Histology staff want a place on top of their microtome for forceps, brushes and a few cassettes. The tray lies on the hood and is lifted off for cleaning. Lengths run back from the front end of the hood's flat top, 30 mm behind the front of its nose. Only a middle band, 72 mm wide, is flat for another 22 mm forward of that.

- The hood's nose is 184 mm wide there, with its edges rounded to 4 mm. At 144 mm the hood's shoulders begin to rise above it; beside it they lie lower.
- Two holes of 8.6 mm on the middle line, at 23 and 115 mm, are there to locate the tray. The hood's wall is 4 mm thick, and nothing may reach through it.
- The flat is 301 mm above the bench; the machine may be 350 mm high at most.
- The hood is rigid polyurethane, painted white, and the tray should match it.
- Wax shavings fall on it. It is wiped with 70% ethanol.
- 300 a year.

Two pegs under the tray do all the holding. They are 8 mm thick in 8.6 mm holes, so the tray drops in and lifts off without tools, and being 92 mm apart they stop it from sliding or turning. They are 3.5 mm long and end inside the hood's 4 mm wall.

The tray is 138 mm long, 6 mm short of the rising shoulders, and 186 mm wide, 1 mm beyond the nose on each side. Its floor is 3 mm thick. A rim, 4 mm wide, stands 2.5 mm above that and keeps tools and cassettes from sliding off, while the whole tray stands only 5.5 mm above the flat, 306.5 mm above the bench. The inside corners are rounded to 6 mm, so a cloth reaches the wax in them.

At 300 a year an injection mould of this size would not pay. The tray is cast in rigid polyurethane like the hood and takes the same white paint, so the two match.

The part in OpenSCAD (millimetres):

```openscad
// Top tray. x runs to the rear, and the front end of the hood's flat top is at x = -248; the flat is z = 0.

$fn = 96;

WALL = 4;
NOSE_HALF = 92;
TOP_TRAY_X = [-248, -110];
TOP_TRAY_H = 5.5;
TOP_TRAY_PEGS = [-225, -133];
TRAY_WALL = 3;
eps = 0.01;

// A box between limits, ys to each side, with rounded upright edges.
module block(xs, ys, zs, r) {
    translate([xs[0], -ys, zs[0]])
        linear_extrude(zs[1] - zs[0])
            translate([r, r])
                offset(r = r)
                    square([xs[1] - xs[0] - 2 * r, 2 * ys - 2 * r]);
}

difference() {
    union() {
        block(TOP_TRAY_X, NOSE_HALF + 1, [0, TOP_TRAY_H], r = 2);

        // pegs under the floor
        for (x = TOP_TRAY_PEGS)
            translate([x, 0, -(WALL - 0.5)])
                cylinder(d = 8, h = WALL - 0.5 + 1);
    }

    block([TOP_TRAY_X[0] + WALL, TOP_TRAY_X[1] - WALL], NOSE_HALF + 1 - WALL,
          [TRAY_WALL, TOP_TRAY_H + eps], r = 6);
}
```
